- 120 a year are needed to give a tank's cleaning opening a firm rim for a bolted cover.
- The tank wall is 2 mm stainless sheet. Its opening is 310 × 110 mm with 15 mm corner radii; take its centre as the datum. The part is welded round it outside.
- The cover is a 4 mm plate of 380 × 180 mm, with clearance holes for M8 at x −173, 0 and 173, y ±73.
- A flat rubber seal lies between, 2.5 mm thick when squeezed.
- The screws are M8 × 12 and must not touch the tank wall.
- Water stands up to 235 mm above the centre, alkaline, at up to 80 °C.
- The cover comes off weekly, and sludge is raked out through the opening.

A thread cut in the tank's 2 mm wall would have fewer than two turns, and the thin sheet would give between the screws. The frame supplies both thread and stiffness: a flat ring of stainless 304, 6 mm thick, laser-cut and then tapped M8 in six places.

The thickness suits the screws. Of their 12 mm, cover and seal take 6.5 mm, so 5.5 mm enter the frame. That is more than four turns, and the tips stay 0.5 mm short of the tank wall.

Outside it measures 380 × 180 mm, like the cover. The opening repeats the wall's 310 × 110 mm with 15 mm corners, so that sludge finds no step. This leaves a flat land 35 mm wide all round for the seal. The screws run along its middle, 17 mm from the outer edge and 18 mm from the opening.

Water pressure is only about 2.3 kPa, so the screws serve mainly to squeeze the rubber.

The tapped holes run right through to the tank wall. With a weld round the outer edge alone, water would creep between frame and wall and leak out along the screws' threads, so an unbroken TIG weld also closes the joint round the edge of the opening. Wall and frame lie flush there, and the weld melts both edges together. Any bead that stands proud is ground level, so that sludge still finds no step.

CAD program (build123d, mm):

```python
"""Sludge frame."""

from build123d import *

SIDES = (1, -1)  # signs of the two screw rows, either side of the centre
SLUDGE_SIZE = (380, 180)
SLUDGE_HOLE = (310, 110)
SLUDGE_SCREW = (173, 73)
SLUDGE_SCREWS = [(k * SLUDGE_SCREW[0], s * SLUDGE_SCREW[1]) for k in (-1, 0, 1) for s in SIDES]
SLUDGE_FRAME_T = 6
SLUDGE_R = 15


def level(z=0):
    return Plane.XY.offset(z)


def boss(plane, d, length, at=((0, 0),), bore=0, mode=Mode.ADD):
    with BuildSketch(plane) as s:
        with Locations(*at):
            Circle(d / 2)
            if bore:
                Circle(bore / 2, mode=Mode.SUBTRACT)
    extrude(s.sketch, amount=length, dir=plane.z_dir, mode=mode)


def drill(plane, d, depth, at=((0, 0),)):
    boss(plane, d, depth, at, mode=Mode.SUBTRACT)


def pad(plane, w, h, length, r=0, at=((0, 0),), wall=0, mode=Mode.ADD):
    with BuildSketch(plane) as s:
        with Locations(*at):
            RectangleRounded(w, h, r) if r else Rectangle(w, h)
            if wall:
                Rectangle(w - 2 * wall, h - 2 * wall, mode=Mode.SUBTRACT)
    extrude(s.sketch, amount=length, dir=plane.z_dir, mode=mode)


def window(plane, w, h, depth, r=0, at=((0, 0),)):
    pad(plane, w, h, depth, r, at, mode=Mode.SUBTRACT)


t = SLUDGE_FRAME_T
hole = 8

with BuildPart() as p:
    pad(level(), *SLUDGE_SIZE, t, r=SLUDGE_R)
    window(level(), *SLUDGE_HOLE, t, r=SLUDGE_R)  # its edge on z = 0 is welded to the tank wall all round, to keep water from the tapped holes
    drill(level(), hole, t, SLUDGE_SCREWS)

result = p.part
```
